Wanted: the underside of a small unmanned aeroplane's tailplane, 60 a year. It bonds to an upper skin along the leading edge, with glass tape behind the seam, and inside to a centre block, servo frames, ribs, hinge spars and tips. A carbon tube 8 × 6 runs through the block, frames and ribs, 68 aft and as far as 335 to each side. All sizes in mm from the leading edge on the centre line.

- Section: symmetric, 13% thick. Chord 140 at the centre, 96 at 512 to each side, where the leading edge lies 16 further aft.
- Elevators: hinged 34 ahead of the trailing edge, from 46 to 508 out, with free movement of 25 degrees each way.
- Two M4 screws pass on the centre line, 20 and 114 aft; at 45 aft an 8 × 5.5 plug, fixed in the centre block, takes the socket on the fuselage's lead from below.
- A servo each side is reached from below under a cover of 60 × 36, centred 202 out and 37 aft, parallel to the hinge.
- Air load on the whole tailplane: 60 N.
- Stands in the sun; every gram here is far behind the balance point.

A long, shallow, smooth shell that stands in the sun: ASA formed in a hollow tool, then routed. Half of a symmetric section is only 9 mm deep, so the sheet hardly thins and the part lifts straight out.

I keep the wall at 1.0 mm, which makes the skin about 90 g; the ribs and spars inside carry the load. The surfaces run straight from the centre to each end.

Behind the hinge line the skin remains only near the centre: within 45 mm of it at the hinge line, and 47 mm at the trailing edge, as the cut is square to the slanted hinge. Beside the elevators it stops 0.5 mm ahead of the hinge line, which leaves them free to swing.

The screws get 4.5 mm holes and the plug a 12 mm one, wide enough for its 9.7 mm diagonal. The servo openings are 0.4 mm larger than their covers all round, with rounded corners. The leading edge stops 0.09 mm short of the middle plane for the glue.

The model, in CadQuery:

```python
"""Lower tail skin, drawn as it flies: x runs out from the centre line, y aft, z up. The leading edge on the centre line lies at y = 908."""

import math
import cadquery as cq

SEAM = 0.09  # half the glue line between two shells
# The straight rear part of a section
WEDGE_CHORD = 34
WEDGE_HALF = 5.2
WEDGE_MIDDLE = 0
WEDGE_EDGE = 1.1
TAIL_SKIN = 1.0
TAIL_THICK = 0.13
TAIL_END = 512
TAIL_PLAN = [(0, 908, 140), (TAIL_END, 924, 96)]
TAIL_SCREW_Y = (928, 1022)
TAIL_SCREW_D = 4.5
TAIL_LEAD_Y = 953
TAIL_LEAD_D = 12
ELEVATOR_LENGTH = 462
ELEVATOR_HORN = 142
ELEVATOR_REACH = 66
ELEVATOR_DROP = -1.8
ELEVATOR_X = 46
END_GAP = 1
SHROUD = 0.5
COVER_X = (-13, 47)
COVER_Y = (-10, 26)
COVER_GAP = 0.4

FOIL_SHARES = (0, 0.01, 0.04, 0.1, 0.2, 0.35, 0.52, 0.74, 1)


def foil_side(lead, chord, thick, wall=0):
    """The lower side of a four-digit aerofoil: its curve to the hinge line, that curve's end, and the end of the straight wedge."""
    front, heights = chord - WEDGE_CHORD, []
    for share in FOIL_SHARES:
        s = share * front / chord
        depth = 5 * thick * (0.2969 * s**0.5 - 0.126 * s - 0.3516 * s**2 + 0.2843 * s**3 - 0.1015 * s**4)
        heights.append(-depth * chord)
    miss = WEDGE_MIDDLE - WEDGE_HALF - heights[-1]
    points = [
        cq.Vector(0, lead + share * front, z + miss * share**3 if share else -SEAM)
        for share, z in zip(FOIL_SHARES, heights)
    ]
    edge = cq.Vector(0, lead + chord, -WEDGE_EDGE)
    steps = [math.sqrt(share) for share in FOIL_SHARES]
    slope = (edge - points[-1]).normalized()

    def spline(p):
        tangents = [cq.Vector(0, 0.05, -1) * (abs(p[1].z) / steps[1]), slope * (2 * front)]
        return cq.Edge.makeSpline(p, tangents=tangents, parameters=steps, scale=False)

    if wall:
        curve = spline(points)
        normals = [cq.Vector(0, -1, 0)]
        normals += [cq.Vector(-1, 0, 0).cross(curve.tangentAt(t, mode="parameter")) for t in steps[1:]]
        points = [p - n * wall for p, n in zip(points, normals)]
        edge = edge + cq.Vector(0, 0, wall)
    return spline(points), points[-1], edge


def skin_section(x, lead, chord, thick, wall):
    """The section of a lower skin."""
    outer, a, b = foil_side(lead, chord, thick)
    inner, d, c = foil_side(lead, chord, thick, wall)
    lines = [cq.Edge.makeLine(p, q) for p, q in ((a, b), (b, c), (c, d))]
    front = cq.Edge.makeLine(inner.startPoint(), outer.startPoint())
    return cq.Wire.assembleEdges([outer, *lines, inner, front]).moved(cq.Location((x, 0, 0)))


def hinge_line(plan, x):
    """A surface's hinge line: x along it outboard, y aft."""
    (x0, lead0, chord0), (x1, lead1, chord1) = plan
    slope = (lead1 + chord1 - lead0 - chord0) / (x1 - x0)
    y = lead0 + chord0 + slope * (x - x0) - WEDGE_CHORD
    return cq.Location((x, y, WEDGE_MIDDLE), (0, 0, 1), math.degrees(math.atan(slope)))


def through(x, y, length, width, radius, place):
    """A rounded rectangle, given by its low corner, carried through both halves of a skin."""
    tool = (
        cq.Workplane("XY")
        .box(length, width, 120, centered=(False, False, True))
        .edges("|Z")
        .fillet(radius)
        .translate((x, y, 0))
    )
    return cq.Workplane(obj=tool.val().moved(place)).mirror("YZ", union=True)


ELEVATOR_LINE = hinge_line(TAIL_PLAN, ELEVATOR_X)
# The servo's output axis
SERVO_SEAT = ELEVATOR_LINE * cq.Location((ELEVATOR_HORN, -ELEVATOR_REACH, ELEVATOR_DROP))

elevator_gaps = through(
    -END_GAP,
    -SHROUD,
    ELEVATOR_LENGTH + 2 * END_GAP + 20,
    WEDGE_CHORD + 10,
    1.6,
    ELEVATOR_LINE,
)
tail_cover_openings = through(
    COVER_X[0] - COVER_GAP,
    COVER_Y[0] - COVER_GAP,
    COVER_X[1] - COVER_X[0] + 2 * COVER_GAP,
    COVER_Y[1] - COVER_Y[0] + 2 * COVER_GAP,
    3 + COVER_GAP,
    SERVO_SEAT,
)

# Holes on the centre line
screw_holes = (
    cq.Workplane("XY")
    .pushPoints([(0, y) for y in TAIL_SCREW_Y])
    .circle(TAIL_SCREW_D / 2)
    .extrude(20, both=True)
)
lead_hole = cq.Workplane("XY").center(0, TAIL_LEAD_Y).circle(TAIL_LEAD_D / 2).extrude(20, both=True)

root, tip = TAIL_PLAN
stations = [(-TAIL_END, *tip[1:]), root, tip]
sections = [skin_section(*row, TAIL_THICK, TAIL_SKIN) for row in stations]

result = (
    cq.Workplane(obj=cq.Solid.makeLoft(sections, True))
    .cut(elevator_gaps)
    .cut(tail_cover_openings)
    .cut(screw_holes)
    .cut(lead_hole)
)
```
